Foot of a steel leg tube that carries one side of a standing robot figure.

- Datum: centre of the leg's screw circle, on the top of the steel deck.
- Tube: 32 x 2 mm, mild steel, leaning 4 degrees toward the robot's middle; its lower end stands centred over the datum.
- Deck: 7.9 mm thick, powder-coated, with four 9 mm holes on a 60 mm circle, at 45 degrees to the axes, reached from below only. A 24 mm cable hole lies on the datum.
- The deck's outer edge lies 32 mm from the datum. A cover slides past 0.5 mm beyond it.
- The base's top disc leaves an 82 mm round opening.
- Load: a push that tips the whole robot puts 60 N m, fore and aft, into each leg.
- Must seat flat, so that the figure stands upright.
- Indoors, wiped with wet cloths. 240 a year.

With 60 N m from the leg and screws that come from below, the simplest answer is a thick plate, welded to the tube and tapped. It is laser-cut from 7.94 mm mild steel, which welds well and gives an M8 thread about one diameter of grip. Nuts on top would have to be held while the screws are turned.

The disc is 80 mm across, 1 mm clear of the opening all round. A flat 31 mm from the centre keeps it inside the deck's edge, out of the sliding cover's way, and leaves 5.8 mm of steel beside the outer threads.

Fore and aft, the screws stand 42.4 mm apart, so each pulls with 60 / 0.0424 / 2 = 708 N, which is little for M8.

The 24 mm hole in the middle passes the cable and stays inside the tube's 28 mm bore, so the tube has a full seat. The weld lies on the top face alone and draws the rim up by some tenths of a millimetre, so that the flange would rock on the deck. After welding, its underside must therefore be skimmed flat, with the tube held at its 4 degree lean. Then the part is powder-coated with its underside masked. The deck is coated too, and must be masked on top under the whole flange and below under the screw heads: only then do the screws clamp bare steel and not loosen as paint creeps.

CAD program (build123d, mm):

```python
"""Leg flange."""

from build123d import *

HEAVY = 7.94
CABLE_HOLE = 24
LEG_X = 122
LEG_FLANGE_D = 80
LEG_FLANGE_FLAT = 31
LEG_BOLT_CIRCLE = 60
LEG_BOLTS = [(s * LEG_X + i * LEG_BOLT_CIRCLE / 8 ** 0.5, j * LEG_BOLT_CIRCLE / 8 ** 0.5) for s in (1, -1) for i in (1, -1) for j in (1, -1)]
ON_FLOOR = (Align.CENTER, Align.CENTER, Align.MIN)
LEG_FLANGE_TAPS = {8: [(x - LEG_X, y) for x, y in LEG_BOLTS[:4]]}


def tap(taps):
    for size, spots in taps.items():
        with Locations(*spots):
            Hole(size / 2)


with BuildPart() as flange:
    Cylinder(LEG_FLANGE_D / 2, HEAVY, align=ON_FLOOR)
    split(bisect_by=Plane.YZ.offset(LEG_FLANGE_FLAT), keep=Keep.BOTTOM)  # the cover slides past this flat
    Hole(CABLE_HOLE / 2)
    tap(LEG_FLANGE_TAPS)

result = flange.part
```
